On the steel back of a 690 V plug-in box, this part surrounds the contacts and meets the trunking outlet. Datum: the back's outer face and front edge (rounded 2.4), x from the middle.

- Contact fingers rise at x -52, -26, 0, 26 (y 90, 38 long) and x 52 (y 80, 18 long), within 5.5 of each centre. The first four need insulating walls at least 20 high.
- Steel openings: x -66 to 40, y 56 to 166; and 14 x 26 round the fifth.
- The trunking stops 4.2 high at the front edge, pressing with 340 N. Its foam needs a flat rim 3 high.
- Key pockets, 56 high: 6 x 16 at (40, 78), 7 x 14 at (46, 60), 7 x 26 at (59.5, 65). The second key must reach 52.
- An inner housing, 24 mm chambers at y 69.3 to 110.7, 112.3 to 124.7 and 126.3 to 164, takes fixings at (±39, 47) and (±39, 173). The outer two hold a row of contacts each, whose bars reach into the middle one, to y 114 and 123.
- IP54; room to x ±80.

Insulation, keys and seal in one piece mean a moulding; glass-filled PA6 V0 gives stiffness and flame resistance.

A 148 x 152 pad, 3 thick, covers the openings and forms the flat rim. A groove 1.4 deep underneath squeezes 2 mm foam by 30% on the steel. A 2 mm apron runs forward to a rib that laps the front edge and stops the trunking at 4.2. With 340 N about 3 mm beyond the flat steel, the apron sees some 11 MPa.

Slots 12 wide let the fingers through, with 2.2 mm guards 22 high beside the four poles. Three tapered keys stand 43, 54 and 53 high, all on one side, so a reversed box cannot enter.

Underneath, tongues 4 deep enter the outer two chambers with 0.3 play and locate the base. Barriers 10 deep part the two rows of contacts. Four counterbored holes take 3.5 screws.

The part in CadQuery (millimetres):

```python
"""Contact base."""

import math

import cadquery as cq

PITCH = 26
POLES, EARTH_X = [i * PITCH for i in (-2, -1, 0, 1)], 2 * PITCH
LINE_Y = 90
EARTH_Y = 80
JAW_W, JAW_Y, CLIP_W = 14, 12, 18  # widths of the fingers, and the jaws' place either side of the leaf's middle
DRAFT = 0.6
THIN_ROUND = 1
RIB_W, RIB_H, RIB_DROP, APRON_T, JAW_SLOT, GUARD_H = 138.5, 4.2, 2.3, 2, 12, 22
PIN_X, PIN_H, FIN_X, FIN_H, KEY_FIN_X, KEY_FIN_H, FIN_Y = 39.6, 43, 45.6, 54, 61, 53, 62
PAD_W, PAD_L, PAD_Y, PAD_T = 148, 152, 110, 3  # sealed part of the base; its flat rim lies on the outlet's gasket
BASE_SCREWS = [(x, y) for x in (-39, 39) for y in (47, 173)]
TONGUE_H = -4
CELLS, CELL_R = [(58, 67.7), (69.3, 110.7), (112.3, 124.7), (126.3, 164)], 2  # chambers of one pole and their corners
SQUEEZED = 1.4


def level(z):
    return cq.Workplane("XY", origin=(0, 0, z))


def mirrored(half):
    return half + [(-x, z) for x, z in reversed(half)]


def rounded(width, length, radius):
    return cq.Sketch().rect(width, length).vertices().fillet(radius)


half = RIB_W / 2
base = level(0).center(0, PAD_Y).placeSketch(rounded(PAD_W, PAD_L, 5)).extrude(PAD_T, taper=1)
base = base.union(cq.Workplane().box(RIB_W, PAD_Y, APRON_T, centered=(True, False, False)))

# front rib, which laps the case's edge and stops on the trunking
lean = (RIB_H + RIB_DROP) * math.tan(math.radians(1))
front = (
    cq.Workplane("XZ")
    .polyline(mirrored([(half, -RIB_DROP), (half, 1.2), (half - 2, RIB_H), (10.5, RIB_H), (7.4, APRON_T)]))
    .close()
    .extrude(2)
)
section = (
    cq.Workplane("YZ")
    .polyline([(0, -RIB_DROP), (-1.8, -RIB_DROP), (-1.8 + lean, RIB_H), (0, RIB_H)])
    .close()
    .extrude(half, both=True)
)
# ledge along the rib
ledge = (
    cq.Workplane()
    .box(RIB_W, 1, RIB_H, centered=(True, False, False))
    .translate((0, -1, 0))
    .rotate((0, 0, 0), (1, 0, 0), -1)
    .translate((0, -1.3, 0))
)
base = base.union(front.intersect(section).cut(ledge))

# guards
guards = (
    level(PAD_T)
    .pushPoints([(x + side * (JAW_SLOT / 2 + 1.1), LINE_Y) for x in POLES for side in (-1, 1)])
    .rect(2.2, 44)
    .extrude(GUARD_H - PAD_T, taper=DRAFT)
)

# coding pin
pin = (
    level(PAD_T)
    .center(PIN_X, FIN_Y + 16)
    .slot2D(14, 4.8, 90)
    .extrude(PIN_H - PAD_T - 2.2, taper=DRAFT)
    .faces(">Z")
    .wires()
    .toPending()
    .extrude(2.2, taper=28)
)

# fin that opens the outlet's shutter
fin = (
    level(PAD_T)
    .center(FIN_X, FIN_Y - 2)
    .placeSketch(rounded(5.6, 12, 1.2))
    .extrude(FIN_H - PAD_T, taper=DRAFT)
)
tip_x = FIN_X + 1.7
slope = (
    cq.Workplane("XZ", origin=(0, FIN_Y, 0))
    .polyline([(tip_x + 3, FIN_H + 4), (tip_x - 6, FIN_H - 8), (tip_x - 6, FIN_H + 4)])
    .close()
    .extrude(20, both=True)
)
fin = fin.cut(slope)

# coding fin with two ribs
key_fin = level(PAD_T).center(KEY_FIN_X, FIN_Y + 3).rect(2.5, 24).extrude(KEY_FIN_H - PAD_T, taper=DRAFT)
rib = (
    level(PAD_T)
    .pushPoints([(KEY_FIN_X - 2.2, FIN_Y + y) for y in (-4, 4)])
    .rect(4.6, 2.8)
    .extrude(KEY_FIN_H - PAD_T - 4.5, taper=DRAFT)
    .faces(">Z")
    .edges("<X")
    .fillet(2.4)
)
base = base.union(guards).union(pin).union(fin).union(key_fin.union(rib))

# barriers between line and load
barriers = (
    level(0)
    .pushPoints([(x, (CELLS[1][1] + CELLS[3][0]) / 2) for x in POLES])
    .rect(PITCH - 3.4, 2)
    .extrude(-10, taper=DRAFT)
)
base = base.union(barriers)
# roots of the barriers and of the front rib
base = (
    base.edges("|X")
    .edges(cq.selectors.BoxSelector((-PAD_W, -0.1, -0.1), (PAD_W, 120, 0.1), boundingbox=True))
    .fillet(THIN_ROUND)
)

# tongues that lap the chambers' partitions and locate the base
flare = 2 * abs(TONGUE_H) * math.tan(math.radians(DRAFT))
for y0, y1 in CELLS[1::2]:
    tongue = (
        level(0)
        .placeSketch(rounded(PITCH - 2.6, y1 - y0 - 0.6, CELL_R - 0.3))
        .extrude(TONGUE_H, taper=DRAFT)
    )
    for width, length in [(PITCH - 6, y1 - y0 - 4), (JAW_SLOT + 3, y1 - y0)]:
        tongue = tongue.cut(
            level(TONGUE_H).rect(width + flare, length + flare).extrude(-TONGUE_H, taper=DRAFT)
        )
    for x in POLES:
        base = base.union(tongue.translate((x, (y0 + y1) / 2, 0)))

base = base.cut(
    level(0).pushPoints([(x, LINE_Y) for x in POLES]).rect(JAW_SLOT, 2 * JAW_Y + JAW_W + 2).extrude(PAD_T)
)


def is_root(edge):
    """Feet of the pin and fins, and the guards' outer feet."""
    middle = edge.Center()
    if abs(middle.z - PAD_T) > 0.01:
        return False
    return 36 < middle.x < 63 or abs(edge.Length() - 44) < 0.01


base = base.edges().filter(is_root).fillet(THIN_ROUND)  # the guards stay flush with the slots
base = base.cut(level(0).center(EARTH_X, EARTH_Y).rect(JAW_SLOT, CLIP_W + 2).extrude(PAD_T))

# gasket groove
groove = level(0).center(0, PAD_Y).placeSketch(rounded(PAD_W - 2.4, PAD_L - 2.4, 3.8)).extrude(SQUEEZED)
island = level(0).center(0, PAD_Y).placeSketch(rounded(PAD_W - 13.6, PAD_L - 13.6, 1)).extrude(SQUEEZED)
base = base.cut(groove.cut(island))

base = (
    base.copyWorkplane(level(PAD_T))
    .pushPoints(BASE_SCREWS)
    .cboreHole(2 * 1.95, 2 * 3.6, PAD_T - 1.3)
)

result = base
```
